For a companion robot's right upper arm, design the front shell. It meets the rear shell at y 0. Datum: the shoulder ball's centre; forward is -y, the body is toward +x.

The arm lifts through 103° about the y axis on a fixed fork. The fork's front leg has a bush of 6.03 bore from y -17.1 to -21.1. Its stem, 12 wide and 18 high, enters the ball from the body side. A servo fixed in the rear shell lifts the arm: its horn is screwed to the fork's rear leg at y 15, and its case, 20 wide, reaches forward to y -11 and down to z -24. A cable runs from it down into the forearm barrel at about x -11.

The elbow axis lies along x at z -62. The forearm barrel is 31 across and 33 long. A servo horn faces x 17 with M2 threads at y ±6; opposite, at x -17, is a bush 8 across and 4 long. The forearm's flat top is 14 below the elbow axis and folds forward by 80°.

The rear shell has screw holes at x 14 and -18, z -31. Someone may pull the hand with 10 N, 110 mm from the ball. Guests see it closely; 200 a year.

I print this shell in PA12 with 1.8 mm walls, then smooth and paint it. Its inner pin, posts and forked end need no tool that way.

The ball is 47 mm across. A 5.8 mm pin grows from its front wall and runs in the fork's bush. A 10 N pull at the hand, forward or back, puts about 32 N on it, only 3 mm from the wall: 5 MPa.

The stem's slot spans 156°: 103° of lift plus the stem's own height. With the rear shell it is 13 mm wide, leaving 0.5 mm each side.

At the elbow, two cheeks stand 34 mm apart. This shell has one horn screw hole and half the bush seat. Around the axis the cheeks end at 13.2 mm radius, clear of the forearm's top. Above it the front is cut back for 22 mm so that the forearm can fold.

Two 5.5 mm posts with 1.7 mm pilots take the screws from behind.

The part in CadQuery (millimetres):

```python
"""Right arm front."""

import math
import cadquery as cq

ENDS = (-1, 1)  # its front, then its rear

THIN = 1.8
HORN_R = 6
BALL_R = 23.5
UPPER_ARM = 62
ELBOW_R = 15.5
WRIST = 14
ELBOW_HORN = 17
IDLER_Y = -17.1
IDLER_T = 4
ARM_POSTS = ((-14, -31), (18, -31))
ARM_ROWS = [(-75, -25, 25, -22, 22, 2.8), (-58, -25, 26, -22, 22, 2.8), (-40, -24, 26, -22, 22, 2.7),
            (-22, -21, 26, -21, 21, 2.6), (-10, -16, 25, -19, 19, 2.5), (-3, -13, 24, -16, 16, 2.4)]


def block(xs, ys, zs):
    """A block between two values on each axis."""
    middle = tuple(sum(span) / 2 for span in (xs, ys, zs))
    return cq.Workplane("XY", origin=middle).box(*(abs(b - a) for a, b in (xs, ys, zs)))


def about(size, centre=0):
    return centre - size / 2, centre + size / 2


def sector(inner, outer, start, end):
    """Part of a ring between two angles."""
    def at(r, angle):
        return r * math.cos(math.radians(angle)), r * math.sin(math.radians(angle))

    middle = (start + end) / 2
    return (
        cq.Workplane("XZ")
        .moveTo(*at(inner, start))
        .lineTo(*at(outer, start))
        .threePointArc(at(outer, middle), at(outer, end))
        .lineTo(*at(inner, end))
        .threePointArc(at(inner, middle), at(inner, start))
        .close()
    )


def section(z, x0, x1, y0, y1, n):
    """A full oval at height z: n = 2 is an ellipse, more is squarer."""
    points = []
    for k in range(24):
        c, s = math.cos(math.radians(15 * k + 90)), math.sin(math.radians(15 * k + 90))
        r = (abs(c) ** n + abs(s) ** n) ** (-1 / n)
        points.append(cq.Vector((x0 + x1 + (x1 - x0) * r * c) / 2, (y0 + y1 + (y1 - y0) * r * s) / 2, z))
    return cq.Wire.assembleEdges([cq.Edge.makeSpline(points, periodic=True, parameters=list(range(25)))])


def even(rows, count):
    """Rows at even steps, on curves that pass through the given ones and never overshoot them."""
    steps = [math.hypot(b[0] - a[0], max(abs(v - u) for u, v in zip(a[1:5], b[1:5]))) for a, b in zip(rows, rows[1:])]
    rates = [[(v - u) / h for u, v in zip(a, b)] for a, b, h in zip(rows, rows[1:], steps)]
    slopes = [rates[0], *([2 * p * q / (p + q) if p * q > 0 else 0 for p, q in zip(a, b)] for a, b in zip(rates, rates[1:])), rates[-1]]
    out = []
    for i in range(count):
        s, k = i * sum(steps) / (count - 1), 0
        while k < len(steps) - 1 and s > steps[k]:
            s, k = s - steps[k], k + 1
        t, h = s / steps[k], steps[k]
        out.append([(1 + 2 * t) * (1 - t) ** 2 * a + t * (1 - t) ** 2 * h * p + t * t * (3 - 2 * t) * b + t * t * (t - 1) * h * q
                    for a, b, p, q in zip(rows[k], rows[k + 1], slopes[k], slopes[k + 1])])
    return out


def sculpt(rows, wall=0):
    """A smooth solid through rows (z, x0, x1, y0, y1, n). With wall: the room inside it, open at the first row."""
    rows = even(rows, 2 * len(rows))
    if wall:
        inner, signs = [], (-1, 1, -1, 1)
        for k, row in enumerate(rows):
            a, b = rows[max(k - 1, 0)], rows[min(k + 1, len(rows) - 1)]
            growth = [sign * (b[i] - a[i]) / (b[0] - a[0]) for i, sign in enumerate(signs, 1)]
            shift = wall * math.sin(math.atan(sum(growth) / 4)) if k else math.copysign(0.5, a[0] - b[0])
            inner.append([row[0] + shift, *(v + sign * (g * shift - wall * math.hypot(1, g)) for v, sign, g in zip(row[1:5], signs, growth)), row[5]])
        rows = inner
    return cq.Workplane(obj=cq.Solid.makeLoft([section(*row) for row in rows]))


def ball_form(inset):
    """The shoulder ball: a barrel about Y with nearly spherical ends."""
    return (
        cq.Workplane("XZ")
        .cylinder(48 - 2 * inset, BALL_R - inset)
        .edges("%CIRCLE")
        .fillet(19 - inset)
    )


def upper_arm_form(inset):
    """The ball and the arm below it, with a crease round the ball in front and behind."""
    form = sculpt(ARM_ROWS, inset)
    for e in ENDS:
        form = form.cut(
            cq.Workplane("XZ", origin=(0, e * (14.2 - inset), 0)).circle(BALL_R + 0.3 + inset).extrude(-e * 20)
        )
    if inset:
        form = (
            form.cut(block(about(80), about(80), (-90, ELBOW_R + 3 - UPPER_ARM)))
            .cut(block(about(80), (-40, -8 + inset), (-90, 22 + inset - UPPER_ARM)))
            .cut(block(about(80), about(80), (-8, 10)))
        )
    return form.union(ball_form(inset))


def upper_arm_front():
    """The front half of the left upper arm's shell."""
    room = upper_arm_form(THIN).cut(cq.Workplane("XZ").pushPoints(ARM_POSTS).circle(5.5 / 2).extrude(30))
    arm = upper_arm_form(0).cut(room).intersect(block(about(80), (-40, 0), (-90, 40)))
    arm = arm.cut(sector(18, 30, 43, 199).extrude(6.5))
    # runs in the bush of the fork's front leg
    arm = arm.union(cq.Workplane("XZ", origin=(0, IDLER_Y, 0)).circle(5.8 / 2).extrude(IDLER_T + 2))

    # The elbow's fork, and the relief that lets the hand fold up
    arm = (
        arm.cut(cq.Workplane("YZ", origin=(0, 0, -UPPER_ARM)).cylinder(2 * ELBOW_HORN, ELBOW_R + 0.7))
        .cut(block(about(2 * ELBOW_HORN), about(80), (-90, -UPPER_ARM)))
        .cut(block(about(2 * ELBOW_HORN), (-40, -8), (-90, 22 - UPPER_ARM)))
    )
    side = cq.Plane.named("YZ", origin=(-40, 0, -UPPER_ARM))
    relief = (
        cq.Workplane(side)
        .polyline([(0, 0), (-13, 0), (-16, 22), (-40, 22), (-40, -20), (0, -20)])
        .close()
        .extrude(80)
        .cut(cq.Workplane(side).circle(WRIST - 0.8).extrude(80))
    )
    arm = arm.cut(relief)
    arm = arm.cut(block((6, 14.5), (-4, 13), (8 - UPPER_ARM, 21 - UPPER_ARM)))  # cable way
    arm = (
        arm.cut(cq.Workplane("YZ", origin=(ELBOW_HORN, 0, -UPPER_ARM)).circle(8 / 2).extrude(4.2))
        .cut(cq.Workplane("YZ", origin=(-ELBOW_HORN, -HORN_R, -UPPER_ARM)).circle(2.3 / 2).extrude(-3))
        .cut(cq.Workplane("YZ", origin=(-ELBOW_HORN - 2.5, -HORN_R, -UPPER_ARM)).circle(4.6 / 2).extrude(-10))
    )
    return arm.cut(cq.Workplane("XZ").pushPoints(ARM_POSTS).circle(1.7 / 2).extrude(7))


result = upper_arm_front().mirror("YZ")
```
